Background: a ball launcher feeds one ball per turn of a vertical shaft. This part carries a roller round that shaft, and the roller draws a spring-loaded fork back by 44 mm. Heights are from the gearbox chassis.

- Shaft: Ø8, with a flat 3 mm from its axis from z 56 up. It ends at z 65 and has an M3 thread in its end. The roller must stand on the flat's side, which times the feed.
- A fixed bearing boss surrounds the shaft up to z 55.6.
- Roller: ball bearing 3 × 10 × 4, its inner ring 5.2 across, between z 74 and 78. The outer ring must run free.
- The roller pushes on the fork's cross bar, which spans z 73 to 83 and passes over the arm and the shaft's end.
- A leg of the fork passes over the roller at z 81.
- A neighbouring shaft, Ø8, stands 36 mm from this one.
- Speed up to 85 rpm. The spring pulls with up to 5.7 N; in a jam the drive stops at 0.6 N m.
- It must come off with a screwdriver.

A 44 mm stroke needs a 22 mm throw. The roller then sweeps to 27 mm, 5 mm short of the next shaft. In a jam at mid stroke it carries 0.6 / 0.022 = 27 N, little enough for a moulded acetal arm. Toward either end of the stroke the lever shortens and the force grows: with the crank 10° from the end it is 0.6 / (0.022 × sin 10°) = 157 N.

The arm is a 3 mm plate with a rib under it. It lies on the shaft's end, where an M3 screw clamps it. A hub reaches down round the shaft and stops above the bearing boss. Its D bore is straight over 7 mm, so the crank doesn't wobble, and opens below to lead the shaft in.

The roller stands on a Ø7 post that narrows to Ø4.8 for the last 1.5 mm. That shoulder touches only the inner ring. At its foot, 27 N × 3.5 mm gives about 9 MPa, and 157 N about 53 MPa; acetal yields at about 65 MPa. A hard jam still nearer the end could bend post or arm. A block 1 mm short of the rear end stops the crank at 17°, with only about 92 N; very near the end, the parts may give enough to let the crank past. The worst place lies between. So on the first mouldings block the fork 1 mm short of its rear end and run the drive against it, then again at every 0.1 mm nearer the end. If the post stays bent, its Ø7 must reach up to z 73.5, which shortens the 3.5 mm lever to 2.5 mm; if the arm does, its rib must grow from 2 to 3 mm thick. Then repeat the test. A tapping screw through the bearing goes into a 14 mm deep pilot; its low head passes under the fork's leg.

The part in build123d (millimetres):

```python
"""Feed crank."""

import math
from build123d import *

CUT = Mode.SUBTRACT


def polar(radius, angle, about=(0, 0)):
    return about[0] + radius * math.cos(math.radians(angle)), about[1] + radius * math.sin(math.radians(angle))


def bearing(a, b):
    """The direction from a to b, in degrees."""
    return math.degrees(math.atan2(b[1] - a[1], b[0] - a[0]))


PLATE = 3
PILOT, CLEAR, BOSS = 2.3, 3.3, 7  # pilot and boss for the roller's 2.9 tapping screw; clearance hole for the M3 screw
PIN_DRAFT, LAND = 0.6, 7  # core pins taper; in acetal and nylon a bore may be straight over a short land
SHAFT_D = 8
SHAFT_FLAT = 3
FEED_THROW = 22
CRANK_SEAT, CRANK_TOP, ROLLER_LEVEL = 56, 65, 74


def inset(box, by):
    return box[0] + by, box[1] - by, box[2] + by, box[3] - by


def plan(box, z, r=0.0, on=Plane.XY):
    with BuildSketch(on.offset(z)) as sketch:
        with Locations(((box[0] + box[1]) / 2, (box[2] + box[3]) / 2)):
            if r > 0:
                RectangleRounded(box[1] - box[0], box[3] - box[2], r)
            else:
                Rectangle(box[1] - box[0], box[3] - box[2])
    return sketch.sketch


def block(box, z0, z1, r=0.0, draft=1.0, mode=Mode.ADD, on=Plane.XY):
    """A drafted extrusion: it has the size of box at z0 and narrows toward z1."""
    less = abs(z1 - z0) * math.tan(math.radians(draft))
    if draft:
        loft([plan(box, z0, r, on), plan(inset(box, less), z1, max(r - less, r / 4), on)], ruled=True, mode=mode)
    else:
        extrude(plan(box, z0, r, on), abs(z1 - z0), dir=on.z_dir * math.copysign(1, z1 - z0), mode=mode)


def pegs(places, d, z0, z1, draft=0.6, mode=Mode.ADD, on=Plane.XY):
    """Drafted bosses, or cored holes: d across at z0, narrowing toward z1."""
    radii = d / 2, d / 2 - abs(z1 - z0) * math.tan(math.radians(draft))
    with Locations(*[on.location * Pos(x, y, (z0 + z1) / 2) for x, y in places]):
        if draft:
            Cone(*radii[:: 1 if z1 > z0 else -1], abs(z1 - z0), mode=mode)
        else:
            Cylinder(d / 2, abs(z1 - z0), mode=mode)


def holes(places, d, z0, z1, draft=0.0, on=Plane.XY):
    pegs(places, d, z0, z1, draft, CUT, on)


def pilots(places, mouth, end, d=PILOT, on=Plane.XY):
    holes(places, d, mouth, end, PIN_DRAFT, on)


AXIS = [(0, 0)]


def d_section(d, flat, z, turn=0):
    """A circle with a flat toward +x."""
    with BuildSketch(Plane.XY.offset(z).rotated((0, 0, turn))) as sketch:
        Circle(d / 2)
        with Locations((flat + d / 2, 0)):
            Rectangle(d, d, mode=CUT)
    return sketch.sketch


def d_bore(d, flat, z0, z1, turn=0):
    extrude(d_section(d, flat, z0, turn), z1 - z0, mode=CUT)


def belt_outline(circles, z=0.0):
    """The taut outline round circles (centre, radius), given anticlockwise."""
    ways = [bearing(a, b) - math.degrees(math.acos((r - s) / math.dist(a, b))) for (a, r), (b, s) in zip(circles, circles[1:] + circles[:1])]
    with BuildSketch(Plane.XY.offset(z)) as sketch:
        with BuildLine():
            for k, (centre, r) in enumerate(circles):
                following, s = circles[(k + 1) % len(circles)]
                CenterArc(centre, r, ways[k - 1], (ways[k] - ways[k - 1]) % 360)
                Line(polar(r, ways[k], centre), polar(s, ways[k], following))
        make_face()
    return sketch.sketch


roller = [(FEED_THROW, 0)]
with BuildPart() as crank:
    extrude(belt_outline([((0, 0), 6.5), (roller[0], 4.5)], CRANK_TOP), PLATE)
    pegs(AXIS, 12.6, CRANK_SEAT + 0.2, CRANK_TOP, -1)
    block((5, FEED_THROW - 2, -1, 1), CRANK_TOP, CRANK_TOP - 5, 0, 1)
    pegs(roller, BOSS, CRANK_TOP - 5, CRANK_TOP, -1)
    pegs(roller, BOSS, ROLLER_LEVEL - 1.5, CRANK_TOP + PLATE, -1)
    pegs(roller, 4.8, ROLLER_LEVEL - 1.5, ROLLER_LEVEL, 0)  # bears on the inner ring only
    d_bore(SHAFT_D + 0.05, SHAFT_FLAT + 0.03, CRANK_TOP - LAND, CRANK_TOP)
    holes(AXIS, SHAFT_D + 0.1, CRANK_TOP - LAND, CRANK_SEAT, -10)
    holes(AXIS, CLEAR, CRANK_TOP, CRANK_TOP + PLATE)
    pilots(roller, ROLLER_LEVEL, CRANK_TOP - 5)

result = crank.part
```
